The operator sets and starts a curing unit at this front panel. Positions are from its centre, x right and y up, in mm.

- Seat: a flat face 243 x 94 with 8 mm rounded edges, a 200 x 60 window, and M3 threads at (±107, ±31).
- Timer board, its front 6 mm behind the panel's back: 3.2 mm holes at x -90, -34 and 58, y ±22.
- On the board, heights from its front:
  - display 38 x 19, 8 high, at (-62, 13), to be read from outside
  - four keys, 11 across, 11.8 high, 0.5 travel, at y -16, x -76, -62, -48 and -19.5
  - two 3 mm lamps, 10.5 high, at x -19.5, y 14 and 0.5
- Start button: 19 mm panel switch with a rear nut, at (84, 0).
- A 0.25 mm printed film covers the front.
- Finger loads, indoors. 60 a year.

Board, keys, display and button all hang from this plate, so their openings must line up. Milling 6061 plate cuts them in one set-up, together with the threads for the board, and paint finishes it.

The plate is 227 x 76 mm and overlaps the window behind it by 13.5 mm at the ends and 8 mm above and below.

At 5 mm thick it gives the board's M3 screws threads of up to 1.7 diameters. It also suits the keys: their caps stand 0.8 mm proud, or 0.55 mm above the film, so a finger can press them through their full 0.5 mm. Key holes of 11.6 mm leave 0.3 mm all round the caps and 2.4 mm of metal between neighbours.

The display reaches 2 mm into the plate and is taller than its 18 mm window. A pocket 2.5 mm deep in the back makes room for it.

The film hides the board's threaded holes. A 2 mm chamfer runs round the front edge.

The part in CadQuery (millimetres):

```python
"""Panel."""

import cadquery as cq


def corners(x, y):
    return [(-x, -y), (x, -y), (x, y), (-x, y)]


CLEAR = {3: 3.4, 4: 4.5, 5: 5.5}  # clearance holes
UP = (True, True, False)
PANEL_W, PANEL_H, PANEL_T, PANEL_CHAMFER, PANEL_SCREWS = 227, 76, 5, 2, corners(107, 31)
DISPLAY_AT = (-62, 13)
DISPLAY_WINDOW = (40, 18, 1.2)
DISPLAY_POCKET, DISPLAY_POCKET_H = (44, 24, 3.5), 2.5
LAMP_X = -19.5
KEY_Y = -16
KEY_PITCH = 14
KEY_HOLE_D = 11.6
KEYS = [(DISPLAY_AT[0] + k * KEY_PITCH, KEY_Y) for k in (-1, 0, 1)] + [(LAMP_X, KEY_Y)]
LAMPS, LAMP_HOLE_D = [(LAMP_X, 14), (LAMP_X, 0.5)], 3.5
BUTTON_AT = (84, 0)
BUTTON_HOLE_D = 19.2
TIMER_SCREWS = [(x, y) for x in (-90, -34, 58) for y in (-22, 22)]


def display_block(width, height, radius, depth):
    return (
        cq.Workplane("XY")
        .box(width, height, depth, centered=UP)
        .edges("|Z")
        .fillet(radius)
        .translate((*DISPLAY_AT, 0))
    )


panel = (
    cq.Workplane("XY")
    .box(PANEL_W, PANEL_H, PANEL_T, centered=UP)
    .faces(">Z")
    .edges()
    .chamfer(PANEL_CHAMFER)
    .cut(display_block(*DISPLAY_WINDOW, PANEL_T))
    .cut(display_block(*DISPLAY_POCKET, DISPLAY_POCKET_H))
)

top = cq.Workplane("XY", origin=(0, 0, PANEL_T))
for d, places in (
    (KEY_HOLE_D, KEYS),
    (LAMP_HOLE_D, LAMPS),
    (BUTTON_HOLE_D, [BUTTON_AT]),
    (CLEAR[3], PANEL_SCREWS),
    (3, TIMER_SCREWS),
):
    panel = panel.copyWorkplane(top).pushPoints(places).hole(d)

result = panel
```
